Twelve cables, 9 to 15 mm thick, run from a fixed shelf to plugs on a control box that slides forward 430 mm. Behind the box they hang in rolling loops, and something has to carry those loops so they don't drag on the track.

Take the shelf's front edge, on its underside and centreline, as datum. The shelf runs 195 mm back and is wider than the loops. The cables lie side by side within 205 mm of centre, turn down behind the shelf in loops about 185 mm high between centrelines, and reach 462 mm back with the box in. They leave forward, 158 mm below the datum. Two upright ribs have their outer faces 236 mm either side of centre and their lower edges 35 mm above the datum; they run at that depth from 80 to 494 mm back, where a cross member just as deep begins. Stay within 200 mm below the datum. Grit falls here. 60 a year.

The loops roll, so they need a smooth floor with nothing across it, side walls, and open ends for the plugs. That is a channel: 3 mm S235, laser-cut, with two walls folded up.

It is 485 mm long, about 20 mm more than the loops reach and 9 mm short of the cross member. The walls stand 472 mm apart inside, so they lap the ribs' outer faces and can be welded there without brackets; the outermost cable keeps about 30 mm from the wall.

The walls have two heights. Over the first 205 mm the walls are 181 mm high and the shelf rests on them. Behind that they rise to 248 mm, which overlaps the ribs by 32 mm. The floor's underside is then 181 mm below the shelf, inside the limit. The cable load is only a few kilograms, so the folds give all the stiffness it needs.

CAD program (build123d, mm):

```python
"""Loop tray. Its underside on z = 0, its front edge on y = 0."""

from build123d import *

PLATE = 12
RIB_X = 230
ANGLE_T = 5
LOOP_TRAY_L, LOOP_TRAY_T, LOOP_TRAY_Z, LOOP_TRAY_TOP = 485, 3, 112, 360
LOOP_TRAY_HALF = RIB_X + PLATE / 2 + LOOP_TRAY_T  # its walls lap the deck ribs
LOOM_L = 195
LOOM_TOP = 298
CUT = Mode.SUBTRACT


def outline(corners, plane=Plane.XY):
    """A closed sketch through corners (u, v), or (u, v, radius) where one is rounded."""
    with BuildSketch(plane) as sketch:
        Polygon(*[c[:2] for c in corners], align=None)
        for u, v, radius in [c for c in corners if len(c) == 3]:
            fillet(sketch.vertices().sort_by_distance((u, v, 0))[0], radius)
    return sketch.sketch


def block(x, y, z, mode=Mode.ADD):
    """A box between the bounds x, y and z; a single number is a size about the origin."""
    spans = [(-s / 2, s / 2) if isinstance(s, (int, float)) else sorted(s) for s in (x, y, z)]
    with Locations(tuple((a + b) / 2 for a, b in spans)):
        Box(*[b - a for a, b in spans], mode=mode)


LOOP_TRAY_H, LOOP_TRAY_STEP = LOOP_TRAY_TOP - LOOP_TRAY_Z, LOOM_TOP - ANGLE_T - LOOP_TRAY_Z
LOOP_TRAY_SEAT = LOOM_L + 10  # the low part of its walls, on which the shelf lies

t, half = LOOP_TRAY_T, LOOP_TRAY_HALF
with BuildPart() as piece:
    extrude(outline([(half, 0, 2 * t), (half, LOOP_TRAY_H), (half - t, LOOP_TRAY_H), (half - t, t, t),
                     (t - half, t, t), (t - half, LOOP_TRAY_H), (-half, LOOP_TRAY_H), (-half, 0, 2 * t)], Plane.XZ), amount=LOOP_TRAY_L, dir=(0, 1, 0))
    block(2 * half, (0, LOOP_TRAY_SEAT), (LOOP_TRAY_STEP, LOOP_TRAY_H), CUT)

result = piece.part
```
